- Pulls a vacuum gauge's sealing gland against a chamber port and squeezes a metal gasket, 19.8 mm across, between them.
- Datum: crest of the gland's bead, positive away from the chamber.
- Chamber side: male 7/8-14 UNF thread. The nut's mouth lies at -14.2 mm.
- Gland: head 18.8 mm across, its rear face at +4.8; then a neck 15.2 across for 1.5 mm; then tube 12.7, with a weld ring 13.4 across at +12.8.
- The weld is made with the nut in place, so nothing may reach beyond +10.
- Tightened by a 27 mm spanner, an eighth of a turn past finger-tight, and reused many times against stainless steel.
- Helium must be able to get to the gasket for leak tests.
- Clean room, 3,000 a year.

Everything here is round except the spanner flats, so I turn the nut from sawn 27 mm hexagon bar in 316. Stainless on stainless galls, so the thread is silvered.

The thread is 9.5 mm long and ends in a 22.4 mm relief. A ramp from 12 to 13 mm depth then leads the gasket into a 20.4 mm bore, which centres it within 0.3 mm a side. At 19 mm depth a shoulder bears on the back of the gland's head. The shoulder is 3.4 mm thick, and its 15.5 mm hole runs on the gland's neck with 0.15 mm a side, yet passes the 13.4 mm weld ring.

Total height is 22.4 mm, so the nut ends at +8.2 and leaves 4.6 mm to the weld. Two 1.6 mm holes, countersunk outside, meet the bore at 14.2 mm depth, right at the gasket. The hexagon's corners are bevelled at both ends.

The part in build123d (millimetres):

```python
"""Nut. Origin in the mouth, 14.2 to the chamber side of the bead's crest; Z points away from the chamber."""

from build123d import *

THREAD_D = 22.23
THREAD_L = 9.5
THREAD_CORE = 20.4
NUT_AF, NUT_H, NUT_DEPTH, NUT_BORE, NUT_COLLAR_D, NUT_COLLAR_H = 27, 22.4, 19, 15.5, 26.4, 2.4
NUT_CORNERS, NUT_BEVEL, NUT_EDGE, TEST_HOLE, TEST_SINK = 30.6, 1, 0.3, 1.6, 2.6
RELIEF_D, RELIEF_END, GUIDE_DEPTH = 22.4, 12, 13  # a ramp leads the 19.8 gasket on into the core bore, which centres it
BEAD_DEPTH = 14.2


def section(*corners):
    """Half section of a round piece, from (diameter, z) corners."""
    return Face(Wire.make_polygon([(d / 2, 0, z) for d, z in corners]))


def radial(r, z, angles):
    """Places on a cylinder, with Z pointing outward."""
    return [Rot(0, 0, a) * Pos(r, 0, z) * Rot(0, 90, 0) for a in angles]


with BuildPart() as nut:
    with BuildSketch():
        RegularPolygon(NUT_AF / 2, 6, major_radius=False)
    extrude(amount=NUT_H)
    hexagon, edge = NUT_H - NUT_COLLAR_H, NUT_H - NUT_EDGE
    revolve(section((THREAD_D + 1, 0), (NUT_COLLAR_D, 0), (NUT_CORNERS, NUT_BEVEL), (NUT_CORNERS, hexagon - NUT_BEVEL), (NUT_COLLAR_D, hexagon),
                    (NUT_COLLAR_D, edge), (NUT_COLLAR_D - 2 * NUT_EDGE, NUT_H), (NUT_BORE + 2 * NUT_EDGE, NUT_H), (NUT_BORE, edge),
                    (NUT_BORE, NUT_DEPTH), (THREAD_CORE, NUT_DEPTH), (THREAD_CORE, GUIDE_DEPTH), (RELIEF_D, RELIEF_END), (RELIEF_D, THREAD_L),
                    (THREAD_D, THREAD_L), (THREAD_D, 0.5)), mode=Mode.INTERSECT)
    with Locations(*radial(NUT_AF / 2, BEAD_DEPTH, (90, 270))):  # leak-test holes at the gasket
        CounterSinkHole(TEST_HOLE / 2, TEST_SINK / 2, 4, 90)

result = nut.part
```
